The sideways thruster of an underwater vehicle stands off from a clamp on the frame. This piece bridges the distance.

- Clamp face to thruster flange: 42 mm, faces parallel.
- Both neighbours share a pattern of four M6 on a 40 mm square. The screws come through the flange and thread into the clamp.
- The flange is a disc of 80 mm.
- A cable plug, 22 mm across, must pass along the middle; both neighbours have 30 mm holes there.
- Thrust: 110 N at right angles to the axis, 170 mm from the clamp face, in either direction.
- Used submerged to 1000 m. Five a year.

A short length of thick tube does everything here: two square faces, a way for the cable and enough wall for the screws. I saw it from 70 mm 6061-T6 with a 30 mm bore, face it to 42 mm, drill it standing up and anodise it with both end faces masked. Left bare, they conduct to the clamp, whose zinc anode protects the arm too.

The screws decide the section, not the load. On a 40 mm square they lie 28.3 mm from the axis. Their 6.6 mm holes keep 3.4 mm of metal outside and 10 mm inside. The thrust gives 110 × 0.170 = 18.7 N m at the clamp, only 0.6 MPa in the tube.

The holes are plain, so the long screws clamp flange, arm and clamp together in one go and the arm needs no threads. The bore matches its neighbours' holes and leaves 4 mm round the plug. Being open, it floods and carries no pressure.

The model, in build123d:

```python
"""Sway arm."""

from functools import cache
from build123d import *

CLEAR = {3: 3.4, 4: 4.5, 5: 5.5, 6: 6.6, 8: 9, 16: 16.5}
PILLAR_X = 270
YOKE_FOOT = 116
FLANGE_T = 15
FLANGE_SLOT = 3
MOUNT_SQUARE = 40
MOUNT = YOKE_FOOT + FLANGE_T - FLANGE_SLOT
SWAY_X = -25
ARM_R = 35
ARM_BORE_R = 15
CLAMP_L = 75
SWAY_ARM_L = SWAY_X - MOUNT + PILLAR_X - CLAMP_L
Z = Vector(0, 0, 1)
UP, DOWN = (Align.CENTER, Align.CENTER, Align.MIN), (Align.CENTER, Align.CENTER, Align.MAX)
BOTH = (-1, 1)


def seat(point, normal):
    return Plane(origin=point, z_dir=normal).location


def on(normal, *points):
    """Places on a face that looks along normal."""
    return Locations(*[seat(p, normal) for p in points])


def corners(x, y):
    return [(i * x, j * y) for i in BOTH for j in BOTH]


def square(side):
    return corners(side / 2, side / 2)


def drill(d, depth):
    Cylinder(d / 2, depth, align=DOWN, mode=Mode.SUBTRACT)


def thick_tube(length):
    Cylinder(ARM_R, length, align=UP)
    Cylinder(ARM_BORE_R, length, align=UP, mode=Mode.SUBTRACT)


@cache
def make_sway_arm():
    with BuildPart() as piece:
        thick_tube(SWAY_ARM_L)
        with on(Z, *[(*p, SWAY_ARM_L) for p in square(MOUNT_SQUARE)]):
            drill(CLEAR[6], SWAY_ARM_L)
    return piece.part


result = make_sway_arm()
```
